- Four of these per vehicle (8,000 a year) hold up the bench seat's two cross bars.
- Below: the flat top of an aluminium frame member, 50 mm wide, running lengthwise.
- Above: the underside of an aluminium tube, 40 x 40 x 3, running crosswise, 154 mm higher. Both are 6061-T6.
- The posts stand 560 mm apart under each bar; the seat reaches 485 mm either side of the middle.
- Load: the seat bears 1,800 N, half of it on each bar. With that half at the seat's very end, one post takes 1.23 kN downward.
- The place is under a plastic body, open to spray from below.

A short strut between two aluminium members is best made of the same 6061-T6, so that it can be welded into the frame without joints to bolt or coat. I use 40 x 40 x 3 box extrusion, the bar's own section, sawn square to 154 mm.

Strength doesn't set the size. 1.23 kN over 436 mm² is under 3 MPa, but the load at the seat's end also bends the post: 900 N acting 205 mm outside it makes 185 N·m. If the post took all of that, its section modulus of 4,950 mm³ would see another 37 MPa. The total of 40 MPa is still well under the 105 MPa or so at which 6061-T6 yields beside a weld. The fit sets the size. At 40 mm the post is as wide as the bar above, so their faces line up. On the 50 mm member below it leaves 5 mm each side for a fillet weld. The closed section also resists the bar's rocking when the load sits beyond the posts.

It has no holes and no handed ends, so one saw stop makes all four.

CAD program (FreeCAD, mm):

```python
"""Seat post."""

import FreeCAD as App
import Part
from FreeCAD import Vector

TUBE = (40, 40, 3)
BEAM = (50, 80, 3)
RAIL_TOP = 375
FRAME_TOP = RAIL_TOP + TUBE[1]
BEAM_TOP = FRAME_TOP + BEAM[1]
BODY_TOP = 692
BODY_T = 3

SEAT_BAR_Z = BODY_TOP - BODY_T - TUBE[1]
length = SEAT_BAR_Z - BEAM_TOP

w, h, wall = TUBE
outer = Part.makeBox(w, h, length, Vector(-w / 2, -h / 2, 0))
upright = [e for e in outer.Edges if e.BoundBox.ZLength > length / 2]
outer = outer.makeFillet(wall, upright)
inner = Part.makeBox(
    w - 2 * wall, h - 2 * wall, length, Vector(-w / 2 + wall, -h / 2 + wall, 0)
)
result = outer.cut(inner)
Part.show(result)
```
